We need an upright wall that closes one side of a drone's hub against rain and carries a battery tray outside. Take the middle of its outer face as datum: x outward, y along, z up.

- Above and below: plates 4 mm thick, 84 mm apart. Each has two slots at y ±80, 30.25 long, from x −8.4 to −4.1.
- Left and right: castings, which leave 300 mm at x −8.
- Outside: the tray, on M5 screws from outside at y ±127, z −30 and 14. At full thrust tray and battery weigh 340 N; half of that hangs here.
- Outside: a socket, on M4 screws from inside at y ±30, z −28. Two 11 mm cables pass at y ±18 and one of 4 mm at y 0, all at z −28.

Mass counts. 360 a year.

The tray screws come from outside into the wall itself, so they need thread depth there; elsewhere the wall only has to be tight. I mill it from 8 mm 6061 plate and leave the thickness as rolled. The four M5 threads get the full 8 mm.

From the inside, two pockets of 76 by 66 mm leave a 1.5 mm web, which keeps rain out and saves about 175 g a wall. The middle stays solid for the socket's screws and the cable holes, 13 mm and 6 mm wide.

The wall is 292 mm long, 4 mm short of each casting; these gaps still need a seal against rain. Its tabs are 30 mm long and 3.5 mm thick, flush with the inner face, so they enter the slots with 0.4 mm on either side. They stand 3.8 mm high and stay below the plates' outer faces. An 8 mm cutter relief beside each tab lets the long edges seat flat on the plates. Cut through all 8 mm, the reliefs would leave eight half-round openings for rain, 8 mm wide and 4 mm high. So I cut them only 3.5 mm deep from the inner face, as deep as the tabs are thick; the outer 4.5 mm stays closed. The two upper slots need sealant too, since their inner 0.4 mm opens into the hub.

The model, in FreeCAD:

```python
"""Side wall. Stands between the plates, with x = 0 on its outer face."""

import FreeCAD as App
import Part
from FreeCAD import Vector

CLEAR = {3: 3.4, 4: 4.5, 5: 5.5, 6: 6.6, 8: 9, 10: 11}
HUB_HALF = 42
PLATE_T = 4
WALL_W, WALL_T, WALL_WEB, WALL_RELIEF = 292, 8, 1.5, 8
TAB_Y = 80
TAB_W = 30
TAB_T = 3.5
TAB_H = PLATE_T - 0.2
WALL_POCKET = (77, 76, 66)  # place, width and height
CAGE_BOLTS = [(y, z) for y in (-127, 127) for z in (-30, 14)]
POLE_Y = 18
POLE_Z = -28
SOCKET_BOLT = 30
X = Vector(1, 0, 0)


def inside(y, z):
    """A point on the inner face."""
    return Vector(-WALL_T, y, z)


def drill(d, depth, places):
    """Cutters for holes that go in from the outer face."""
    return [Part.makeCylinder(d / 2, depth, Vector(-depth, y, z), X) for y, z in places]


def tabbed_outline():
    """The inner layer's outline, with the tabs and their reliefs."""
    r = WALL_RELIEF / 2
    edges = []
    for s in (1, -1):  # top edge, then bottom edge
        start = inside(-s * WALL_W / 2, s * HUB_HALF)
        for y in (-TAB_Y, TAB_Y):
            left, right = y - TAB_W / 2, y + TAB_W / 2
            relief = inside(s * (left - 2 * r), s * HUB_HALF)
            tab = [
                inside(s * left, s * HUB_HALF),
                inside(s * left, s * (HUB_HALF + TAB_H)),
                inside(s * right, s * (HUB_HALF + TAB_H)),
                inside(s * right, s * HUB_HALF),
            ]
            end = inside(s * (right + 2 * r), s * HUB_HALF)
            edges.append(Part.makeLine(start, relief))
            edges.append(Part.Arc(relief, inside(s * (left - r), s * (HUB_HALF - r)), tab[0]).toShape())
            edges += Part.makePolygon(tab).Edges
            edges.append(Part.Arc(tab[-1], inside(s * (right + r), s * (HUB_HALF - r)), end).toShape())
            start = end
        corner = inside(s * WALL_W / 2, s * HUB_HALF)
        edges.append(Part.makeLine(start, corner))
        edges.append(Part.makeLine(corner, inside(s * WALL_W / 2, -s * HUB_HALF)))
    return Part.Wire(edges)


wall = Part.makeBox(WALL_T - TAB_T, WALL_W, 2 * HUB_HALF, Vector(TAB_T - WALL_T, -WALL_W / 2, -HUB_HALF))
# cutter reliefs beside the tabs, no deeper than these, so that the outside stays closed to rain
tabs = Part.Face(tabbed_outline()).extrude(X * TAB_T)
wall = wall.fuse(tabs).removeSplitter()

cutters = []
place, width, height = WALL_POCKET
depth = WALL_T - WALL_WEB
for y in (-place, place):
    pocket = Part.makeBox(depth, width, height, inside(y - width / 2, -height / 2))
    cutters.append(pocket.makeFillet(7, [e for e in pocket.Edges if abs(e.Length - depth) < 1e-6]))
cutters += drill(5, WALL_T, CAGE_BOLTS)
cutters += drill(CLEAR[4], WALL_T, [(side * SOCKET_BOLT, POLE_Z) for side in (-1, 1)])
cutters += drill(13, WALL_T, [(side * POLE_Y, POLE_Z) for side in (-1, 1)])
cutters += drill(6, WALL_T, [(0, POLE_Z)])

result = wall.cut(cutters)
Part.show(result)
```
